Three small lugs let a fan's wire front guard be screwed to its plastic rim, so that it opens only with a screwdriver. At three a fan, 600,000 are needed each year.

- The guard ends in a ring of 2 mm steel wire, 96.1 mm mean radius. The lug is joined to the front of this ring.
- Spokes of 1.3 mm wire stand inside the ring, at 94.5 mm radius. The lug sits midway between two of them, whose axes are 11 mm apart.
- The rim has a round seat for it, 6.2 mm across, at 91.5 mm radius, level with the front of the ring.
- A 2.9 mm tapping screw comes through that seat from behind, and nothing can be held in front of it.
- The three together hold the guard if the fan is lifted by it: 10 N.
- The guard is painted after the lugs are on, and opened now and then for cleaning.

Since nobody can hold a nut in front, the lug itself has to take the thread. Steel sheet of 1.5 mm with a 2.3 mm hole lets the tapping screw cut its own, which saves a nut and a tapping step. About 3 N on each screw asks little of it.

The spokes limit the width. At 7 mm, the lug leaves about 1.3 mm to the wire on either side, enough for the paint. It also covers the 6.2 mm seat. It is 9.1 mm long, from just inside the seat to the outer edge of the ring, so its end lies across the whole wire for the weld.

DC01 welds easily to the ring. The lug is flat and is pierced and blanked in one press stroke. The hole's edge stays 2.35 mm from the sides, more than one and a half thicknesses, so the strip doesn't tear. Corners of 1 mm radius are kind to fingers and to the paint.

The model, in OpenSCAD:

```openscad
// Guard tab: the lug, with its origin on the screw's axis. x points away from the fan's axis, z to the front; z = 0 is the back, which lies on the ring and the seat.

$fn = 96;

WIRE_D = 1.3;
WIRE_PATH = [[0, 34.8], [94.5, 17.3], [94.5, -6.8]]; // corners of a spoke: radius from the fan's axis, and height along it from the rim's front edge
WELD_SINK = 0.03; // crossings are resistance welded
THICK_RING = 2;
OUTER_RING_R = WIRE_PATH[len(WIRE_PATH) - 1][0] + (WIRE_D + THICK_RING) / 2 - WELD_SINK;
LOCK_R = 91.5;
TAB_W = 7;
TAB_T = 1.5;
TAB_CORNER = 1;
TAB_HOLE = 2.3;

module tab() {
    linear_extrude(TAB_T)
        difference() {
            offset(r = TAB_CORNER)
                offset(delta = -TAB_CORNER)
                    translate([-TAB_W / 2, -TAB_W / 2])
                        square([OUTER_RING_R + THICK_RING / 2 - LOCK_R + TAB_W / 2, TAB_W]);
            circle(d = TAB_HOLE);
        }
}

tab();
```
